- The link of a robot arm that turns on the base and carries the upper arm's pivot.
- Datum: base axis at floor level; x forward, y left, z up.
- Below: reducer output, 170 mm diameter, face at z 255, twelve M6 on a 158 mm circle, 5 mm dowel at x 60. Wiring rises through its centre in a sleeve, whose flange, 54 mm across and 3 mm thick, lies on that face.
- Pivot axis: x 100, z 472, across the arm. The arm's hub, 170 mm diameter, fills y −76 to +70.
- Left: reducer flange, 160 mm, against y 86. A 142 mm cap on y 93 centres it with a 104 mm spigot through the ear, and twelve M6 on 122 mm clamp all three. Right: hollow pivot, 86 mm, its flange on y −86 with six M5 on 100 mm.
- Motor: 80 mm square, face at y 93, reaching 130 mm inward, axis at x 18, z 354. Its slotted plate lies on y 93, held by four M5, 36 mm apart along the line to the pivot and 100 mm across it.
- Also carried: a plastic cover on each ear and one on the rear; under the rear one a battery board, a cable bracket and an earth screw; under the right one a cable plate.
- Loads: 800 N·m at the pivot. In a crash, a rubber block 40 mm wide and 50 mm long, at y 70 to 86, pushes with 23 kN. Its middle is then 103 mm from the pivot, 49° to either side of the line to the motor.
- 600 a year, indoors.

With bearings wanted on both sides of the hub, this becomes a fork. A356 is sand cast with a core that also fills the gap between the ears, then machined from four sides.

The left ear is 7 mm thick at the reducer and the right ear 8 mm at the pivot. Each lies at the bottom of a shallow tray whose rim stiffens it and takes a cover. The motor lies across the body below the pivot, so it adds little width.

The underside has a 170 mm seat, 3 mm deep, that centres the reducer. The dowel therefore runs in a 5 × 7 mm slot pointing at the axis and only sets the angle. A round hole would fight the seat.

Two cast anvils, 40 mm wide and 35 mm long, meet the crash block. Over the flat part of an anvil's end the pressure is 23,000 / (36 × 14.5) = 44 MPa.

The part in FreeCAD (millimetres):

```python
"""Shoulder."""

import math
import FreeCAD as App
import Part
from FreeCAD import Vector

SHOULDER_OFFSET, SHOULDER_HEIGHT = 100, 472
DRAFT = 1.2  # degrees; every casting parts on its plane y = 0
STOCK = 3  # on cast faces that are machined
LEAD = 0.5  # lead-in chamfer
PITCH = {3: 0.5, 4: 0.7, 5: 0.8, 6: 1}
COLUMN_R = 91
DECK_TOP = 204
EAR_R, EAR_LENGTH, EAR_WAIST, EAR_LEAN, EAR_RIM = 78, 144, 170, 35, 6
EAR_SCREWS = [(0, -66), (0, 66), (144, -66), (144, 66)]
SHOULDER_UNDER, SHOULDER_FLOOR = 252, 268
SHOULDER_LEFT, SHOULDER_RIGHT = (86, 93, 101), (78, 86, 93)  # from the middle plane: inner face, floor, rim
SADDLE = [(112, 296), (76, 372), (47, 397), (4, 427), (-75, 388)]  # roof between the ears, x and z
SHOULDER_REAR, SHOULDER_LEDGE = 60, 274
HOOD = (132, 116)
HOOD_AT = 335
HOOD_SCREWS = [(u, v) for u in (-54, 54) for v in (-42, 22)]
J2_STOP_INNER, J2_STOP_OUTER = 93, 113
J2_BUFFER_WIDE, J2_BUFFER_LONG = 40, 50
ANVIL_ANGLE, ANVIL_LONG, ANVIL_FACE = 49, 35, 71.5  # the angle from the ear to the middle of a buffer as it lands
MOTOR_SIDE = 80
PLATE_SLOTS = [(u, v) for u in (-18, 18) for v in (-50, 50)]
J2_BELT = (5, 500, 54, 30)  # pitch, length, driven, driver
J1_REDUCER_D, J1_REDUCER_LENGTH = 170, 51
J1_OUTER_BOLTS = (158, 12, 15)  # pitch circle, count, phase
J1_BORE = 36
J2_REDUCER_D, J2_REDUCER_PILOT = 160, 104
J2_REDUCER_BOLTS = (122, 12, 15)
J2_CAP_D = 142
TRUNNION_COLLAR, TRUNNION_FLANGE_D = 86, 112
TRUNNION_BOLTS = (100, 6, 30)
BRACKET_HOLES = [(0, -11), (0, 11)]
SHOULDER_BRACKET_AT = (28, 287.5)
S_PLATE_AT = 76
BATTERY_BOARD_AT = (-22, 329)
BATTERY_HOLES = [(u, v) for u in (-19, 19) for v in (-36, 36)]
BACKFACE_WIDTH, DRILL_POINT = 6, 140


def frame(origin, z, x):
    return App.Placement(origin, App.Rotation(x, z.cross(x), z, "ZXY"))


def pos(x, y, z=0):
    return App.Placement(Vector(x, y, z), App.Rotation())


def turn_z(angle):
    return App.Placement(Vector(), App.Rotation(Vector(0, 0, 1), angle))


def polar(r, angle):
    return r * math.cos(math.radians(angle)), r * math.sin(math.radians(angle))


def circle_of(bolts):
    pcd, count, phase = bolts
    return [polar(pcd / 2, phase + k * 360 / count) for k in range(count)]


def shifted(points, u=0, v=0):
    return [(a + u, b + v) for a, b in points]


def centres(belt):
    """The centre distance at which a stock belt is tight."""
    pitch, length, driven, driver = belt
    straight = length - pitch * (driven + driver) / 2
    step = pitch * (driven - driver) / math.tau
    return (straight + math.sqrt(straight**2 - 8 * step**2)) / 4


def ear_frames(origin, lean):
    """Left and right frames on a joint's axis: z outward, x along the ear toward the motor."""
    x, z = polar(1, 270 - lean)
    return frame(origin, Vector(0, 1, 0), Vector(x, 0, z)), frame(origin, Vector(0, -1, 0), Vector(x, 0, z))


ORIGIN = Vector(0, 0, 0)
UP, DOWN = App.Placement(), frame(ORIGIN, Vector(0, 0, -1), Vector(1, 0, 0))
REAR = frame(ORIGIN, Vector(-1, 0, 0), Vector(0, -1, 0))
RIGHT = frame(ORIGIN, Vector(0, -1, 0), Vector(1, 0, 0))
J2_LEFT, J2_RIGHT = ear_frames(Vector(SHOULDER_OFFSET, 0, SHOULDER_HEIGHT), EAR_LEAN)
J2_SPAN = centres(J2_BELT)
EARTH_SEAT = REAR * pos(-20, 379, SHOULDER_REAR)


def line(a, b):
    return Part.LineSegment(a, b).toShape()


def arc(a, b, c):
    return Part.Arc(a, b, c).toShape()


def rounded(points, radii):
    """A closed polygon in the plane z = 0 with a radius at each corner, as far as its sides allow."""
    points = [Vector(u, v, 0) for u, v in points]
    turns = []
    for k, (corner, r) in enumerate(zip(points, radii)):
        if not r:
            turns.append((corner, corner, corner))
            continue
        after = (k + 1) % len(points)
        back, on = points[k - 1] - corner, points[after] - corner
        half = back.getAngle(on) / 2
        reach = min(r / math.tan(half), back.Length * (0.48 if radii[k - 1] else 0.95), on.Length * (0.48 if radii[after] else 0.95))
        back.normalize()
        on.normalize()
        inward = back + on
        inward.normalize()
        turns.append((corner + back * reach, corner + inward * (reach * math.tan(half) * (1 / math.sin(half) - 1)), corner + on * reach))
    edges = []
    for turn, following, r in zip(turns, turns[1:] + turns[:1], radii):
        if r:
            edges.append(arc(*turn))
        edges.append(line(turn[2], following[0]))
    return Part.Wire(edges)


def narrowed(points, radii, d):
    """The corners and radii of an anticlockwise polygon after its sides have moved in by d."""
    corners, new_radii = [], []
    for k, ((u, v), r) in enumerate(zip(points, radii)):
        before, after = points[k - 1], points[(k + 1) % len(points)]
        a = Vector(u - before[0], v - before[1], 0)
        b = Vector(after[0] - u, after[1] - v, 0)
        a.normalize()
        b.normalize()
        step = d / (1 + a.dot(b))
        corners.append((u - (a.y + b.y) * step, v + (a.x + b.x) * step))
        new_radii.append(r - math.copysign(d, a.cross(b).z) if r else 0)
    return corners, new_radii


def oblong(size, r, centre=(0, 0)):
    """A rectangle with rounded corners, or a slot if they meet."""
    a, b = size[0] / 2 - r, size[1] / 2 - r
    turns = []
    for u, v, start in [(a, b, 0), (-a, b, 90), (-a, -b, 180), (a, -b, 270)]:
        around = [polar(r, start + angle) for angle in (0, 45, 90)]
        turns.append([Vector(centre[0] + u + x, centre[1] + v + y, 0) for x, y in around])
    edges = []
    for turn, following in zip(turns, turns[1:] + turns[:1]):
        if r:
            edges.append(arc(*turn))
        if (following[0] - turn[2]).Length > 1e-6:
            edges.append(line(turn[2], following[0]))
    return Part.Wire(edges)


def disc(d, centre=(0, 0)):
    return Part.Wire([Part.Circle(Vector(centre[0], centre[1], 0), Vector(0, 0, 1), d / 2).toShape()])


def half_ear(grow=0):
    """The outline of an ear from the joint's end to the middle."""
    r, waist, middle = EAR_R + grow, EAR_WAIST - grow, EAR_LENGTH / 2
    rise = math.sqrt((r + waist) ** 2 - middle**2)
    u, v = middle * r / (r + waist), rise * r / (r + waist)
    a, b = polar(waist, 90 + math.degrees(math.asin(middle / (r + waist))) / 2)
    top, bottom = Vector(middle, rise - waist, 0), Vector(middle, waist - rise, 0)
    return Part.Wire([arc(Vector(u, v, 0), Vector(-r, 0, 0), Vector(u, -v, 0)),
                      arc(Vector(u, -v, 0), Vector(middle + a, b - rise, 0), bottom),
                      line(bottom, top),
                      arc(top, Vector(middle + a, rise - b, 0), Vector(u, v, 0))])


def prism(outline, start, end, at=UP, end_outline=None):
    """The outline drawn from level start to level end of a frame, where it may have another size."""
    if end_outline is None:
        solid = Part.Face(outline).translated(Vector(0, 0, start)).extrude(Vector(0, 0, end - start))
    else:
        solid = Part.makeLoft([outline.translated(Vector(0, 0, start)), end_outline.translated(Vector(0, 0, end))], True, True)
    return solid.transformed(at.toMatrix())


def narrowing(height):
    return abs(height) * math.tan(math.radians(DRAFT))


def ear_prism(grow, start, end, at, draft=False):
    end_outline = half_ear(grow - narrowing(end - start)) if draft else None
    half = prism(half_ear(grow), start, end, UP, end_outline)
    whole = half.fuse(half.mirror(Vector(EAR_LENGTH / 2, 0, 0), Vector(1, 0, 0))).removeSplitter()
    return whole.transformed(at.toMatrix())


def half_drafted(points, radii, end):
    """A prism from the parting plane to one side, with draft. The points are x and z."""
    return prism(rounded(points, radii), 0, end, RIGHT, rounded(*narrowed(points, radii, narrowing(end))))


def drafted(points, radii, half_width):
    """A prism across the parting plane, with draft to both sides."""
    return half_drafted(points, radii, half_width).fuse(half_drafted(points, radii, -half_width))


def spun(points):
    """The solid that a half section (radius, z) sweeps round z."""
    corners = [Vector(r, 0, z) for r, z in points]
    return Part.Face(Part.makePolygon(corners + corners[:1])).revolve(Vector(0, 0, 0), Vector(0, 0, 1), 360)


def facing(at, level, size, centre):
    return prism(oblong(size, 0, centre), level, level + 4 * STOCK, at)


def pocket(at, top, floor, size, radius, centre=(0, 0)):
    return prism(oblong(size, radius, centre), floor, top + 1, at)


def bore(at, d, top, floor, fit=False):
    r = d / 2
    mouth = [(r, top - LEAD), (r + LEAD + 0.2, top + 0.2), (0, top + 0.2)] if fit else [(r, top + 1), (0, top + 1)]
    return spun([(0, floor), (r, floor), *mouth]).transformed(at.toMatrix())


def drill_tip(d):
    return d / 2 / math.tan(math.radians(DRILL_POINT / 2))


def holes(form, at, top, points):
    return Part.makeCompound([form.transformed((at * pos(u, v, top)).toMatrix()) for u, v in points])


def tapped(at, top, points, size, depth, through=False):
    pitch = PITCH[size]
    drill = round(size - pitch + 0.001, 1)
    full = depth + (2 * pitch if through else 0)
    deep = depth + (3.7 if through else 3) * pitch
    form = spun([(0, 1), (size / 2, 1), (size / 2, -full), (drill / 2, -full), (drill / 2, -deep), (0, -deep - drill_tip(drill))])
    return holes(form, at, top, points)


def drilled(at, top, points, d, depth):
    """Clearance holes right through."""
    deep = depth + 0.5
    return holes(spun([(0, 1), (d / 2, 1), (d / 2, -deep), (0, -deep - drill_tip(d))]), at, top, points)


def tray(floor, rim, at, bosses):
    """The room under an ear's cover, less the bosses of its screws."""
    slots = [prism(oblong((11, 23), 5.5, (u, v + math.copysign(6, v))), floor - 1, rim + 13, at) for u, v in bosses]
    return ear_prism(-EAR_RIM, floor, rim + 12, at).cut(slots)


def above_saddle(drop=0):
    return rounded([*shifted(SADDLE[:2], -drop, -drop / 2), *shifted(SADDLE[2:], 0, -1.2 * drop), (-75, 580), (210, 580), (210, SADDLE[0][1] - drop / 2)],
                   [0, 10, 80, 30, 0, 0, 0, 0])


def shoulder_skin():
    rear, under = -SHOULDER_REAR, SHOULDER_UNDER - 4
    skin = ear_prism(2, 0, SHOULDER_LEFT[2] + STOCK, J2_LEFT, True).fuse(ear_prism(2, 0, -SHOULDER_RIGHT[2] - STOCK, J2_LEFT, True))
    skin = skin.cut(prism(above_saddle(), -SHOULDER_LEFT[0] - 1, SHOULDER_RIGHT[0], RIGHT))
    parts = [prism(disc(2 * EAR_R - 4), SHOULDER_LEFT[0] - STOCK, SHOULDER_LEFT[0] + 2, J2_LEFT)]  # seat of the reducer
    for side in (-1, 1):
        anvil = oblong((J2_BUFFER_WIDE, ANVIL_LONG), 2, ((J2_STOP_INNER + J2_STOP_OUTER) / 2, -side * (J2_BUFFER_LONG + ANVIL_LONG) / 2))
        parts.append(prism(anvil, ANVIL_FACE, SHOULDER_LEFT[0] + 2, J2_LEFT * turn_z(side * ANVIL_ANGLE)))
    profile = [(-100, under), (100, under), (100, 340), (rear + 6, 340), (rear + 6, SHOULDER_LEDGE), (-100, SHOULDER_LEDGE)]
    # on the right the inner corner over the ledge has a radius that grows with the draft
    block = half_drafted(profile, [0, 0, 0, 0, 0.01, 0], 100).fuse(half_drafted(profile, [0] * 6, -100))
    parts.append(prism(disc(2 * COLUMN_R), under - 5, 345).common(block))
    parts.append(drafted([(rear - 4, 262), (0, 262), (0, 420), (rear - 4, 397)], [0, 0, 0, 4], HOOD[0] / 2 + 2))
    parts.append(drafted([(84, under + 1), (103, under + 1), (103, 270), (84, 302)], [0, 0, 6, 0], 10))  # origin pointer
    for part in parts:
        skin = skin.fuse(part).removeSplitter()
    return skin


def shoulder_room():
    window = prism(oblong((54, 90), 8, (31, HOOD_AT + 4)), 10, SHOULDER_REAR + 12, REAR)
    window = window.cut([prism(oblong((24, 12), 6, (u + math.copysign(6, u), v + HOOD_AT)), 9, SHOULDER_REAR + 13, REAR) for u, v in HOOD_SCREWS])
    room = prism(disc(2 * (EAR_R - EAR_RIM - 1), (EAR_LENGTH, 0)), -SHOULDER_RIGHT[1] - 4, SHOULDER_LEFT[0] - 5, J2_LEFT)
    room = room.cut(prism(above_saddle(7), -100, 100, RIGHT))
    room = room.cut([prism(oblong((11, 23), 5, (u, v + math.copysign(6, v))), 76, 100, J2_RIGHT) for u, v in EAR_SCREWS[2:]])
    parts = [
        prism(disc(2 * COLUMN_R - 20), SHOULDER_FLOOR, 332).common(prism(oblong((160, 200), 0, (90 - SHOULDER_REAR, 0)), 260, 340)),
        prism(disc(J1_BORE - 6), SHOULDER_UNDER - 14, SHOULDER_FLOOR + 1),
        window,
        prism(oblong((MOTOR_SIDE + 7, MOTOR_SIDE + 4), 10, (J2_SPAN, 0)), -SHOULDER_RIGHT[0] / 2 - 5, 100, J2_LEFT),
        prism(disc(J2_REDUCER_PILOT - 2 * STOCK), SHOULDER_LEFT[0] - 8, 100, J2_LEFT),
        prism(disc(TRUNNION_COLLAR - 2 * STOCK), SHOULDER_RIGHT[0] - 4, 100, J2_RIGHT),
        tray(SHOULDER_LEFT[1] + 2, SHOULDER_LEFT[2], J2_LEFT, EAR_SCREWS[2:]),
        tray(SHOULDER_RIGHT[1] + 2, SHOULDER_RIGHT[2], J2_RIGHT, EAR_SCREWS)]
    for part in parts:
        room = room.fuse(part).removeSplitter()
    return room


J1_TOP = DECK_TOP + J1_REDUCER_LENGTH
J1_PIN = (60, 0)
J1_PIN_SLOT = (5, 7)  # it points at the axis: the seat centres the reducer, and the dowel only clocks it
SHOULDER_CUTS = [
    facing(DOWN, -SHOULDER_UNDER, (210, 190), (6, 0)),  # underside
    bore(DOWN, J1_REDUCER_D, -SHOULDER_UNDER, -J1_TOP, True),  # J1 seat
    bore(DOWN, 54.5, -J1_TOP, -J1_TOP - 3),  # sleeve recess
    tapped(DOWN, -J1_TOP, circle_of(J1_OUTER_BOLTS), 6, 11.5),  # J1 output
    pocket(DOWN * pos(*J1_PIN) * turn_z(90), -J1_TOP, -J1_TOP - 6, J1_PIN_SLOT, J1_PIN_SLOT[0] / 2),  # J1 dowel slot
    facing(J2_LEFT, SHOULDER_LEFT[2], (310, 165), (EAR_LENGTH / 2, 0)),  # left rim
    bore(J2_LEFT, J2_CAP_D + 1, SHOULDER_LEFT[1] + 2, SHOULDER_LEFT[1]),  # cap seat
    bore(J2_LEFT, J2_REDUCER_PILOT, SHOULDER_LEFT[1], SHOULDER_LEFT[0] - 4, True),  # J2 pilot
    prism(disc(J2_REDUCER_D - 2), SHOULDER_LEFT[0] - BACKFACE_WIDTH, SHOULDER_LEFT[0], J2_LEFT),  # J2 reducer seat
    pocket(J2_LEFT, SHOULDER_LEFT[1] + 2, SHOULDER_LEFT[1], (89, 117), 24, (J2_SPAN, 0)),  # motor plate seat
    drilled(J2_LEFT, SHOULDER_LEFT[1], circle_of(J2_REDUCER_BOLTS), 6.6, 10),  # J2 case
    tapped(J2_LEFT, SHOULDER_LEFT[1], shifted(PLATE_SLOTS, J2_SPAN), 5, 12, True),  # motor plate
    tapped(J2_LEFT, SHOULDER_LEFT[2], EAR_SCREWS[2:], 4, 10.5),  # left cover
    facing(J2_RIGHT, SHOULDER_RIGHT[2], (310, 165), (EAR_LENGTH / 2, 0)),  # right rim
    bore(J2_RIGHT, TRUNNION_FLANGE_D + 2, SHOULDER_RIGHT[1] + 2, SHOULDER_RIGHT[1]),  # trunnion seat
    bore(J2_RIGHT, TRUNNION_COLLAR, SHOULDER_RIGHT[1], SHOULDER_RIGHT[0] - 1, True),  # trunnion bore
    pocket(J2_RIGHT, SHOULDER_RIGHT[1] + 2, SHOULDER_RIGHT[1], (64, 38), 6.5, (S_PLATE_AT + 21, 0)),  # cable plate seat
    tapped(J2_RIGHT, SHOULDER_RIGHT[1], circle_of(TRUNNION_BOLTS), 5, 8, True),  # trunnion
    tapped(J2_RIGHT, SHOULDER_RIGHT[1], shifted(BRACKET_HOLES, S_PLATE_AT), 4, 8, True),  # cable plate
    tapped(J2_RIGHT, SHOULDER_RIGHT[2], EAR_SCREWS, 4, 10.5),  # right cover
    pocket(REAR, SHOULDER_REAR + 4, SHOULDER_REAR, (236, 130), 11, (0, SHOULDER_LEDGE + 67)),  # hood seat
    tapped(REAR, SHOULDER_REAR, shifted(HOOD_SCREWS, 0, HOOD_AT), 4, 10, True),  # hood
    tapped(EARTH_SEAT, 0, [(0, 0)], 4, 9, True),  # earth
    tapped(REAR, SHOULDER_REAR, shifted(BATTERY_HOLES, *BATTERY_BOARD_AT), 3, 10, True),  # battery board
    tapped(REAR, SHOULDER_REAR, [(SHOULDER_BRACKET_AT[0] + v, SHOULDER_BRACKET_AT[1]) for _, v in BRACKET_HOLES], 4, 10, True)]  # bracket

shoulder = shoulder_skin().cut(shoulder_room())
for tool in SHOULDER_CUTS:
    shoulder = shoulder.cut(tool)

result = shoulder.removeSplitter()
Part.show(result)
```
